- Closes a pocket in the underside of a drone's wing that holds an airspeed sensor and its two hoses.
- Datum: the pocket's centre. The mouth measures 33 x 77 mm, with rounded corners.
- Four posts, 5 mm across, stand at 26 x 70 mm. Their ends lie in one plane under the curved skin of the wing, 0.3 to 0.6 mm deep at the front and 0.9 mm at the rear, and have pilot holes for 2.2 mm tapping screws.
- Air load: about 1 N of suction at 25 m/s. The pocket need not be airtight.
- Crews open it to replace a hose.
- Outdoors, up to 40 °C; 300 a year.

With 1 N of load and a flat seat, a plain sheet is enough. I cut it by laser from 1 mm black ABS. That thickness brings its middle and rear about level with the skin, and it needs no tool of its own. The skin is curved and the sheet is flat, so towards its front corners the cover stands 0.5 to 1 mm proud. At 25 m/s the air presses on that step with about 380 Pa x 32 mm² = 0.01 N, so it can stay.

The plate is 32 x 76 mm with 3 mm corners. This leaves about 0.5 mm all round in the pocket's mouth, so it drops in without scraping the foam and can be lifted out again.

Four holes of 2.4 mm match the posts and give the 2.2 mm screws 0.2 mm of play. Their centres are 3 mm from the edges, which leaves 1.8 mm of plastic outside each hole. The outline is symmetrical, so the cover goes on either way round.

The part in FreeCAD (millimetres):

```python
"""Sensor cover."""

import FreeCAD as App
import Part
from FreeCAD import Vector

AIR_BAY_SIZE = (32, 76)
AIR_BAY_POSTS = (26, 70)
COVER_T = 1
TAPPING_CLEAR = 2.4


def about(middle, size):
    return middle - size / 2, middle + size / 2


def grid(width, length, at=(0, 0)):
    return [(at[0] + i * width / 2, at[1] + j * length / 2) for j in (-1, 1) for i in (-1, 1)]


def block(x, y, z, r):
    """A box whose edges along z are rounded."""
    box = Part.makeBox(x[1] - x[0], y[1] - y[0], z[1] - z[0], Vector(x[0], y[0], z[0]))
    upright = [e for e in box.Edges if e.BoundBox.ZLength > (z[1] - z[0]) / 2]
    return box.makeFillet(r, upright)


AIR_BAY_SCREWS = grid(*AIR_BAY_POSTS)

cover = block(*(about(0, size) for size in AIR_BAY_SIZE), (0, COVER_T), 3)
for x, y in AIR_BAY_SCREWS:
    cover = cover.cut(Part.makeCylinder(TAPPING_CLEAR / 2, COVER_T + 2, Vector(x, y, -1)))

result = cover
Part.show(result)
```
